- Pulls in the plunger that trips a 50 A household breaker on a short circuit.
- Datum: the plunger's axis, and the inner face of the steel yoke's lower leg.
- A plastic tube of 6.9 mm outside diameter lies on the axis. The yoke's legs are 15.4 mm apart inside, and its back is 6.6 mm from the axis.
- Two copper strips, 7 mm wide and centred on the axis, are to be joined through this part. Their faces lie 6.45 mm from the axis, a quarter turn from the yoke's back. One ends 3.1 mm above the datum; the other begins at 12.3 mm.
- It must ignore 150 A and trip at 250 A; the plunger goes in at an estimated 640 to 860 ampere-turns.
- It carries 50 A all day in air up to 40 °C, losing at most 1.5 W, and must survive a 6 kA fault.
- 200,000 a year.

Four turns give 600 ampere-turns at 150 A and 1,000 at 250 A, on either side of the plunger's range. Five would give 750 at 150 A, inside it.

- **Wire:** 2.65 mm copper, bent on a former. At 3 mm pitch the coil is 4 x 3 + 2.65 = 14.65 mm long, which leaves almost 0.4 mm at each yoke leg. Thicker wire would soon fill that.
- **Heat:** about 0.136 m of 5.5 mm² copper is 0.43 mΩ at 20 °C, or 1.1 W at 50 A. At 100 °C copper resists 31% more, which makes it 1.4 W.
- **Diameters:** 7.6 mm inside clears the tube by 0.35 mm all round. 12.9 mm outside clears the yoke's back by 0.15 mm.
- **Tails:** both ends run straight for 3.5 mm on the same side of the coil, so each lies across half the width of its strip and can be resistance-welded there. Each tail passes the next turn with 2.83 mm between centre lines, which leaves 0.18 mm between the wires. At 2.95 mm pitch the centre lines would be 2.78 mm apart, so 2.8 mm wire would touch there. That would short the first turn and the last, and the two left would give only 500 ampere-turns at 250 A, too few for a trip.
- **Finish:** silver plating after welding, then varnish. Neighbouring turns are less than 0.35 mm apart, and only 0.18 mm at the tails, so they need insulation in case they touch.

The part in CadQuery (millimetres):

```python
"""Coil. A right-hand coil about z, with a tail on +x at each end.

z = 0 is the lower tail's axis, 1.7 mm above the inner face of the yoke's lower leg.
The tails are drawn 0.06 mm thinner than the wire.
"""

import math
import cadquery as cq

COIL_D, COIL_R, COIL_TURNS, COIL_PITCH, COIL_TAIL = 2.65, 5.125, 4, 3, 3.5  # the tails clear the next turn by 0.18 mm

top = COIL_TURNS * COIL_PITCH
turns = cq.Wire.makeHelix(COIL_PITCH, top, COIL_R)
start = cq.Plane(origin=(COIL_R, 0, 0), xDir=(1, 0, 0), normal=(0, 2 * math.pi * COIL_R, COIL_PITCH))
coil = cq.Workplane(start).circle(COIL_D / 2).sweep(cq.Workplane(obj=turns), isFrenet=True)

for side, z in ((-1, 0), (1, top)):
    tail = (
        cq.Workplane("XZ", origin=(COIL_R, side * COIL_TAIL, z))
        .circle((COIL_D - 0.06) / 2)
        .extrude(side * (COIL_TAIL + 0.2))
    )
    coil = coil.union(tail)

result = coil
```
